Design the housing in which a robot vacuum's roller throws dirt back into the bin, under 2,700 Pa of suction; 50,000 a year. From the robot's middle on the floor (x left, y aft, z up), the 37 mm roller turns about y 30, z 18.5 from x -69.5 to 74; its 14 mm square bearing cap lies from x -83 to -77 and must shift 5.9 mm outward before the roller drops out below. The drive case sits at x 80 with a 13.6 mm spigot on that axis and 2.2 mm screws at y 34.5, z 32.5 and y 16, z 24.5; its 27.7 mm motor lies above at y 13.5, z 53.9. The bin's gasket presses on y 57.5 from z 27 to 49.5 round an opening 148.4 mm wide from z 29.5 to 43, chassis posts end at z 20 at (24, -1.5), (-62, -1.5) and (±86, 53), the intake duct rests at (±56, 46), z 54.5, and a guard hooks over z 22 at (±80.7, 48).

The tunnel follows the roller at 21 mm radius, 2.5 mm outside the blades and about 1.5 mm outside the bristles, which are 1 mm longer until the floor bends them, and then its roof rises to about z 43 at the rear, so that dirt leaves through the full height of the mouth. With walls of about 2 mm the outside stays at 23 mm radius, clear of the motor, which comes within 25 mm of the axis.

ABS, moulded with the core drawn downward, gives tunnel, mouth and cap pocket in one piece; a side slide forms the drive's seat. The pocket reaches out to x -89.5, so the 6 mm cap has 6.5 mm to move and the roller can leave its drive.

The rear wall is flat and reaches past the gasket at the top and sides; under the mouth the guard's sill takes the gasket. A 2 mm shelf at z 20 carries the four ears, and slots in it take the guard's hooks. Two tall bosses hold the duct. The inside corners at the tunnel's ends have 0.9 mm radii, so that cracks don't start there.

The model, in CadQuery:

```python
"""Roller housing."""

import math
import cadquery as cq

SIDES = (1, -1)  # left, right
DRAFT = 0.7
WALL = 1.8
COVE, THIN_COVE = 0.9, 0.8  # inside corners: half of the usual wall, and of a 1.6 wall
SHUT_OFF = 3  # degrees of lean on an edge where the halves of the mould slide shut on each other
BELLY_Z = 10
PILOT = {2.2: 1.75, 2.9: 2.3}  # cored holes for thread-forming screws
CLEAR = {2.2: 2.5, 2.9: 3.2}
BOSS = {2.2: 4.6, 2.9: 6}
ROLLER_Y = 30
ROLLER_R = 18.5
TUNNEL_X, TUNNEL_R, MOUTH_Y, MOUTH_X, MOUTH_Z = 76, 21, 57.5, 74.2, (29.5, 43)
SHELF_Z = (20, 22)  # the housing's flange
HOUSING_EARS = [(24, -1.5), (-62, -1.5), (86, 53), (-86, 53)]
CAP_X, CAP_SIDE, CAP_L = -77, 14, 6
LATCH_X, LATCH_Y = 80.7, 48
LATCH_W = 6
LATCH_T = 1.4
BARB = 0.8
DRIVE_X = 80
DRIVE_MOUNTS = [(4.5, 14), (-14, 6)]
DRIVE_SPIGOT = 0.8
INTAKE_Z = (56.1, 64.5)
INTAKE_EARS = [(s * 56, 46) for s in SIDES]
DUCT_T = 1.6
STEP_X = 82


def polar(r, degrees, centre=(0, 0)):
    return (centre[0] + r * math.cos(math.radians(degrees)), centre[1] + r * math.sin(math.radians(degrees)))


def lean(length, degrees=DRAFT):
    return length * math.tan(math.radians(degrees))


def prism(x0, y0, x1, y1, z0, z1, draft=DRAFT, radius=0):
    """A rectangle extruded from z0 to z1; it narrows on the way by the draft."""
    section = cq.Sketch().rect(x1 - x0, y1 - y0)
    if radius:
        section = section.vertices().fillet(radius).reset()
    plane = cq.Workplane("XY", origin=((x0 + x1) / 2, (y0 + y1) / 2, z0))
    return plane.placeSketch(section).extrude(z1 - z0, taper=draft)


def turned(profile, at=(0, 0)):
    """A section of (radius, height) revolved about an upright axis, with its seam at the rear."""
    return cq.Workplane("YZ", origin=(*at, 0)).polyline(profile).close().revolve(360, (0, 0), (0, 1))


def boss(at, top, foot, size=2.9):
    r = BOSS[size] / 2
    return turned([(0, top), (r, top), (r + lean(abs(foot - top)), foot), (0, foot)], at)


def pilot(at, top, foot, size=2.9):
    """A cored hole for a thread-forming screw, with a lead-in."""
    way, r, taper = math.copysign(1, foot - top), PILOT[size] / 2, lean(abs(foot - top))
    return turned([(0, top), (r + 0.35, top), (r + 0.04, top + 0.4 * way), (r + 0.04 - taper, foot), (0, foot)], at)


def tunnel(gap, roof):
    centre, r = (ROLLER_Y, ROLLER_R), TUNNEL_R + gap
    return (
        cq.Workplane("YZ", origin=(-90, 0, 0))
        .moveTo(ROLLER_Y - r - 0.15, 5)
        .lineTo(*polar(r, 179, centre))
        .threePointArc(polar(r, 138, centre), polar(r, 97, centre))
        .lineTo(70, roof + 2)
        .lineTo(70, 5)
        .close()
        .extrude(180)
    )


def mouth():
    """The way from the tunnel into the bin; it is open below, where the guard's ramp closes it."""
    spread = lean(MOUTH_Z[1], SHUT_OFF)
    return prism(-MOUTH_X - spread, 50 - spread, MOUTH_X + spread, 62 + spread, 0, MOUTH_Z[1], SHUT_OFF)


def ear(at):
    """Tangent outline round a screw's circle and a second circle, nearer the body."""
    turn = 90 if at[1] < 10 else 180 * (at[0] > 0)
    root = polar(3.5, turn, at)
    a = math.degrees(math.acos((3.6 - 3.5) / 3.5))
    return (
        cq.Workplane("XY", origin=(0, 0, low))
        .moveTo(*polar(3.6, turn + a, at))
        .threePointArc(polar(3.6, turn + 180, at), polar(3.6, turn - a, at))
        .lineTo(*polar(3.5, turn - a, root))
        .threePointArc(polar(3.5, turn, root), polar(3.5, turn + a, root))
        .close()
        .extrude(high - low)
    )


low, high = SHELF_Z
front, end = ROLLER_Y - TUNNEL_R - 2, TUNNEL_X + 2
plan = (-end, front, end, MOUTH_Y)
cap_end, cap_top = CAP_X - 2 * CAP_L - 0.5, ROLLER_R + CAP_SIDE / 2 + 0.1
mounts = [(ROLLER_Y + y, ROLLER_R + z) for y, z in DRIVE_MOUNTS]


def pocket(t, z0, z1):
    half = CAP_SIDE / 2 + 0.1 + t
    return prism(cap_end - t, ROLLER_Y - half, -TUNNEL_X + 3, ROLLER_Y + half, z0, z1, radius=1 + t)


housing = prism(*plan, low, BELLY_Z).union(prism(*plan, low, 60).intersect(tunnel(2, MOUTH_Z[1] + 2)))
housing = housing.union(pocket(WALL, low, BELLY_Z))
housing = housing.union(pocket(WALL, low, cap_top + WALL).faces(">Z").edges().fillet(COVE + WALL / 2))

# round the root of the cap's pocket
root = cq.selectors.BoxSelector(
    (-end - 0.1, ROLLER_Y - 10, BELLY_Z + 1), (-end + 0.3, ROLLER_Y + 10, cap_top + WALL + 0.1)
)
housing = housing.edges(root).fillet(COVE)

# rear wall, on which the bin's gasket presses
housing = housing.union(prism(-STEP_X + 0.6, MOUTH_Y - 2.2, STEP_X - 0.6, MOUTH_Y, low, INTAKE_Z[0] - 4))
housing = housing.union(prism(-70, 0.6, 70, front + 1, low, high, 0))

# at the front shelf and the rear wall
inside = cq.selectors.BoxSelector((-1, front - 0.5, low - 1), (1, MOUTH_Y - 1.5, MOUTH_Z[1] + 3))
housing = housing.edges(inside).fillet(COVE)

shelf = prism(end - 1, 43.6, STEP_X + 0.4, MOUTH_Y - 0.4, low, high, 0)
housing = housing.union(shelf).union(shelf.mirror("YZ"))
for at in HOUSING_EARS:
    housing = housing.union(ear(at))
housing = housing.union(
    cq.Workplane("YZ", origin=(end - 1, 0, 0)).pushPoints(mounts).circle(2.5).extrude(DRIVE_X + DRIVE_SPIGOT - end + 1)
)
for at in INTAKE_EARS:
    housing = housing.union(boss(at, INTAKE_Z[0] - DUCT_T, MOUTH_Z[1] - 1, 2.2))

room = prism(-TUNNEL_X - 0.1, 0, TUNNEL_X + 0.1, MOUTH_Y - 1.9, 5, 60).intersect(tunnel(0, MOUTH_Z[1]))
room = room.edges().filter(lambda e: abs(e.Center().x) > MOUTH_X and e.Center().z > BELLY_Z).fillet(COVE)
housing = housing.cut(room).cut(mouth())
housing = housing.cut(pocket(lean(cap_top), 0, cap_top).faces(">Z").edges().fillet(THIN_COVE))

# the drive's spigot and screws
drive = cq.Workplane("YZ", origin=(TUNNEL_X - 0.5, 0, 0))
housing = housing.cut(drive.center(ROLLER_Y, ROLLER_R).circle(13.8 / 2).extrude(DRIVE_X - TUNNEL_X + 0.5))
drive = cq.Workplane("YZ", origin=(TUNNEL_X - 0.5, 0, 0))
housing = housing.cut(
    drive.pushPoints(mounts).circle(PILOT[2.2] / 2).extrude(DRIVE_X + DRIVE_SPIGOT - TUNNEL_X + 0.5)
)

housing = housing.cut(
    cq.Workplane("XY", origin=(0, 0, low)).pushPoints(HOUSING_EARS).circle(CLEAR[2.9] / 2).extrude(high - low)
)
for at in INTAKE_EARS:
    housing = housing.cut(pilot(at, INTAKE_Z[0] - DUCT_T, MOUTH_Z[1] + 2, 2.2))

# the guard's latches locate it fore and aft
slot = prism(
    LATCH_X - LATCH_T - BARB - 0.3, LATCH_Y - LATCH_W / 2 + 0.05,
    LATCH_X + 0.15, LATCH_Y + LATCH_W / 2 - 0.05,
    low, high, 0,
)
housing = housing.cut(slot).cut(slot.mirror("YZ"))

result = housing
```
